One gas line is needed, from a valve to the nozzle of a jet car. Datum: rear axle centre, x forward, y left, z up, in mm.

The valve's outlet points straight up at x -45.3, y -36. Its top is at z 24, with a female 5/16-32 thread 12 deep. The nozzle's socket has its mouth at x -5.7, y -8, z 36.6. It opens forward and 3° upward, is 8.3 in bore and 15.5 deep, and will be glued. The nozzle reaches 74 aft of that mouth, so the outlet stands beside it.

The line carries cold CO2 pulses at 6 to 10 bar and is proved at 16 bar. In use both ends are fixed. Before that, the valve is spun onto the line on the bench and lowered into its pocket, and the nozzle is then slid forward onto the line. Their positions scatter by a millimetre or so; the fitter must be able to correct for that by hand. A case lid limits the height to z 92. The line must also clear a hose, 13 thick and 14.2 over its cable tie, whose axis runs from x 36.8, y 6.5, z 41.3 toward x 45.3, y -36, z 66.3.

The outlet is beside the nozzle, but the socket opens forward. The line therefore has to rise, pass forward over the nozzle and loop back into the socket.

Soft copper tube, 7.94 mm outside with a 1.2 mm wall, does this in one piece. It stays tough in the cold, and the fitter can set it by hand. The outside diameter suits the 5/16-32 thread, so the valve end is threaded directly for 14 mm and no fitting is needed. The thread is parallel, so PTFE tape seals it. The thread leaves about 0.7 mm of wall: at 16 bar that is 1.6 x 2.8 / 0.7 = 6.4 MPa.

The arch has two bends of 32 mm radius and tops out at z 82. The loop has three of 18 mm, a little over twice the tube's diameter. The loop goes round the hose, 1.4 mm clear of it and 0.8 mm clear of its tie; it must stay clear when the line is set. The line cannot spring a whole millimetre, as soft copper yields first. The fitter therefore bends it, holding it above the thread, until the dry nozzle slides on freely, and only then glues it. The long free path makes that easy. The end goes 14 mm into the socket, with 0.18 mm all round for glue.

CAD program (FreeCAD, mm):

```python
"""Rear line."""

import math
import FreeCAD as App
import Part
from FreeCAD import Vector

MODULE = 3
GEAR_TEETH, PINION_TEETH, PINION_SHIFT = 20, 10, 0.1
MESH = MODULE * ((GEAR_TEETH + PINION_TEETH) / 2 + PINION_SHIFT)
VALVE_X = (-MESH, MESH, 115)
NOZZLE_AT, NOZZLE_PITCH = Vector(-5.7, 0, 36.6), 3
SOCKET_Y = 8
LINE_IN = 14
OUTLET_Y = -36
COLLAR = (13, 24)
OUTLET_DEPTH = 10
LINE_D = 7.94
LINE_WALL = 1.2
LINE_Z = COLLAR[1] - OUTLET_DEPTH
REAR_RISE, REAR_RISE_R, LOOP_R = 83, 32, 18
LOOP_START, LOOP_LOW, LOOP_HIGH, LOOP_YAW, LOOP_LEAN = 14, 48.5, 40, -4, 9
AHEAD = Vector(math.cos(math.radians(NOZZLE_PITCH)), 0, math.sin(math.radians(NOZZLE_PITCH)))


def polar(r, angle):
    return r * math.cos(math.radians(angle)), r * math.sin(math.radians(angle))


def socket_point(y, ahead):
    return NOZZLE_AT + Vector(0, y, 0) + AHEAD * ahead


def rear_line_route():
    """Corners from the valve to the nozzle, and the radius at each."""
    start = socket_point(-SOCKET_Y, LOOP_START)
    heading, left = Vector(*polar(1, LOOP_YAW), 0), Vector(*polar(1, LOOP_YAW + 90), 0)
    low = start + heading * LOOP_LOW
    lean = Vector(0, 0, math.cos(math.radians(LOOP_LEAN))) + left * math.sin(math.radians(LOOP_LEAN))
    high = low + lean * (2 * LOOP_R)
    corners = [
        Vector(VALVE_X[0], OUTLET_Y, LINE_Z),
        Vector(VALVE_X[0], OUTLET_Y, REAR_RISE),
        high - heading * LOOP_HIGH,
        high,
        low,
        start,
        socket_point(-SOCKET_Y, -LINE_IN),
    ]
    return corners, [REAR_RISE_R] * 2 + [LOOP_R] * 3


outside = LINE_D
bore = LINE_D - 2 * LINE_WALL

corners, radii = rear_line_route()
edges = []
here = corners[0]
for before, corner, after, radius in zip(corners, corners[1:], corners[2:], radii):
    into, out = (corner - before).normalize(), (after - corner).normalize()
    reach = radius * math.tan(into.getAngle(out) / 2)
    bend_end = corner + out * reach
    if (corner - into * reach - here).Length > 1e-3:
        bend_start = corner - into * reach
        edges.append(Part.LineSegment(here, bend_start).toShape())
        middle = corner + (out - into).normalize() * (math.hypot(radius, reach) - radius)
    else:
        # The loop's two quarter bends meet: one half circle
        edges.pop()
        middle = here
    edges.append(Part.Arc(bend_start, middle, bend_end).toShape())
    here = bend_end
edges.append(Part.LineSegment(here, corners[-1]).toShape())
path = Part.Wire(edges)


def rod(diameter):
    profile = Part.Wire([Part.makeCircle(diameter / 2, corners[0], corners[1] - corners[0])])
    return path.makePipeShell([profile], True, False)


result = rod(outside).cut(rod(bore))
Part.show(result)
```
